- One half of the case of a drone's lift-out battery, 11.4 kg in all. Crews carry it by hand and swap it many times a day.
- Datum: middle of the underside at the seam; x across, y up, z away from the seam, mm.
- Other half: meets this one at z 0, with 6 mm posts at (±130, 30) and (±120, 241).
- Lithium cells: x ±122, y 8 to 228, z up to 43.5. They swell by 9% in thickness over their life.
- A button panel, 48 x 16, comes through the top at the seam.
- Guides in the aircraft: flats 280.8 apart and 75.6 wide, then flanks at 45°.
- A sprung 5 mm latch pin at y 238 comes from either side, depending on the bay, and stands 5 mm out of the guide's flat. The battery must push it back on the way down.
- Flame-retardant; rain and knocks.
- 4,000 a year.

The case must survive knocks and not feed a fire, so it is moulded in PC-ABS V0 with 2.5 mm walls.

It is 280 mm wide, which leaves 0.4 mm at each guide, and 52 mm deep from the seam. That leaves 6 mm beside the cells for a foam pad, and swelling takes 3.9 of it. Bevelled long edges, 14 mm deep, centre the battery between the guides' flanks.

The lower corners are cut as ramps, 7 x 14 mm, which push the latch pin back as the battery drops in. Grooves on both sides then take the pin, so the battery fits either bay.

Half an arched handle stands on top, 13 mm deep; the other half doubles its width, and its designer is asked for the same arch. It rises 45 mm above the top, which gives 40 mm of finger room in the middle and 34 mm under the outer fingers, 40 mm to each side. A rise of 29 mm would leave only 24 and 20 mm, too tight for a large or gloved hand with 11.4 kg on it. Four wells let screws reach the posts with their heads sunk. A notch clears the button panel by 0.2 mm, and by up to 0.7 mm at its ends near the seam. Left open, this gap would let rain run in on the battery's electronics, so silicone fills it all round: a bead is laid in the notches of both halves before they close on the panel, and wiped flush outside. It is an alkoxy silicone, which spares the plastic and the copper.

Six low ribs outside take the scuffs. The sprue sits on a pad in the middle, level with the ribs, so the plastic flows evenly to all edges.

CAD program (CadQuery, mm):

```python
"""Battery plain shell."""

import math
import cadquery as cq

BATTERY_W, BATTERY_T, BATTERY_H, BATTERY_BEVEL, BATTERY_WALL = 280, 104, 260, 14, 2.5
HANDLE_HALF, HANDLE_RISE = 98, 45  # room for a gloved hand
BATTERY_RAMP, BATTERY_SCREWS, PANEL_HALF = (7, 14), [(s * x, y) for x, y in ((130, 30), (120, 241)) for s in (1, -1)], (24, 8)
PLUNGER_Z = 238
SHUT_OFF = 3.5
ROOT_FILLET = 1.2


def tan(a):
    return math.tan(math.radians(a))


def outline(points, radius, z):
    """A flat wire at height z through corners (x, y), all rounded."""
    corners, ends, edges = [cq.Vector(x, y, z) for x, y in points], [], []
    for k, p in enumerate(corners):
        back, on = (corners[k - 1] - p).normalized(), (corners[(k + 1) % len(corners)] - p).normalized()
        half = back.getAngle(on) / 2
        reach = radius / math.tan(half)
        ends.append((p + back * reach, p + (back + on).normalized() * (radius / math.sin(half) - radius), p + on * reach))
    for before, corner in zip(ends[-1:] + ends, ends):
        edges.append(cq.Edge.makeLine(before[-1], corner[0]))
        edges.append(cq.Edge.makeThreePointArc(*corner))
    return cq.Wire.assembleEdges(edges)


def peg(base, d, length, draft):
    """An upright round of diameter d at its base, which narrows by the draft."""
    return cq.Solid.makeCone(d / 2, d / 2 - length * tan(draft), length, cq.Vector(*base), cq.Vector(0, 0, 1))


def slab(xs, ys, zs, draft):
    """A block which narrows by the draft from the first z to the second."""
    (x0, x1), (y0, y1), (z0, z1) = sorted(xs), sorted(ys), zs
    inset = abs(z1 - z0) * tan(draft)
    return (
        cq.Workplane("XY", origin=((x0 + x1) / 2, (y0 + y1) / 2, z0))
        .rect(x1 - x0, y1 - y0)
        .workplane(offset=z1 - z0)
        .rect(x1 - x0 - 2 * inset, y1 - y0 - 2 * inset)
        .loft(ruled=True)
    )


def both(half):
    return -half, half


def battery_body(inset):
    """Half a battery: y up from its underside, z out from the seam."""
    w, t = BATTERY_W / 2 - inset, BATTERY_T / 2
    levels = [(0, 0, 0), (t - BATTERY_BEVEL - 0.41 * inset, 0.5, 0.5), (t - inset, BATTERY_BEVEL - 0.59 * inset, 3)]

    def section(z, dx, dy):  # the ramps on the lower corners push the latch pin back
        side = [(w - dx - BATTERY_RAMP[0], inset + dy), (w - dx, inset + dy + BATTERY_RAMP[1]), (w - dx, BATTERY_H - inset - dy)]
        return outline(side + [(-x, y) for x, y in side[::-1]], 8 - inset, z)

    body = (
        cq.Workplane(obj=cq.Solid.makeLoft([section(*level) for level in levels], True))
        .edges()
        .filter(lambda e: e.Center().z > 1 and abs(e.startPoint().z - e.endPoint().z) < 1e-3)
        .fillet(BATTERY_WALL + ROOT_FILLET - inset)
    )
    for s in (1, -1):  # for the latch pin, in either bay
        body = body.cut(slab((s * (w - 5.4), s * 160), (PLUNGER_Z - 2.8 - inset, PLUNGER_Z + 2.8 + inset), (0, 60), -1))
    return body


def battery_wells(inset):
    return cq.Compound.makeCompound([peg((*p, inset), 11 - 1.8 * inset, BATTERY_T / 2, -0.6) for p in BATTERY_SCREWS])


def panel_notch():
    return slab(both(PANEL_HALF[0] + 0.2), (BATTERY_H - 5, BATTERY_H + 2), (PANEL_HALF[1] + 0.2, -1), -SHUT_OFF)


arch = (HANDLE_HALF ** 2 + HANDLE_RISE ** 2) / (2 * HANDLE_RISE)
centre = (0, BATTERY_H + HANDLE_RISE - arch, 0)
handle = (
    cq.Workplane(obj=peg(centre, 2 * arch, 13, 2))
    .cut(peg(centre, 2 * arch - 9, 13, -2))
    .intersect(cq.Workplane("XY", origin=(0, BATTERY_H - 2, 0)).box(300, 142, 20, centered=(True, False, False)))
)

posts = battery_body(BATTERY_WALL / 2).intersect(battery_wells(0))

half = battery_body(0).union(handle)
for x in (-105, -85, -65, 65, 85, 105):
    half = half.union(slab((x - 1, x + 1), (20, BATTERY_H - 20), (BATTERY_T / 2 - 1, BATTERY_T / 2 + 1.5), 5))
half = (
    half.cut(battery_body(BATTERY_WALL))
    .union(posts)
    .cut(panel_notch())  # silicone fills the gap round the panel
    .union(cq.Workplane(obj=peg((0, BATTERY_H / 2, BATTERY_T / 2 - 1), 6, 2.5, 5)))  # pad for the gate, level with the ribs
    .cut(battery_wells(BATTERY_WALL))
    .cut(cq.Workplane("XY").pushPoints(BATTERY_SCREWS).circle(3.2 / 2).extrude(4))
)

result = half
```
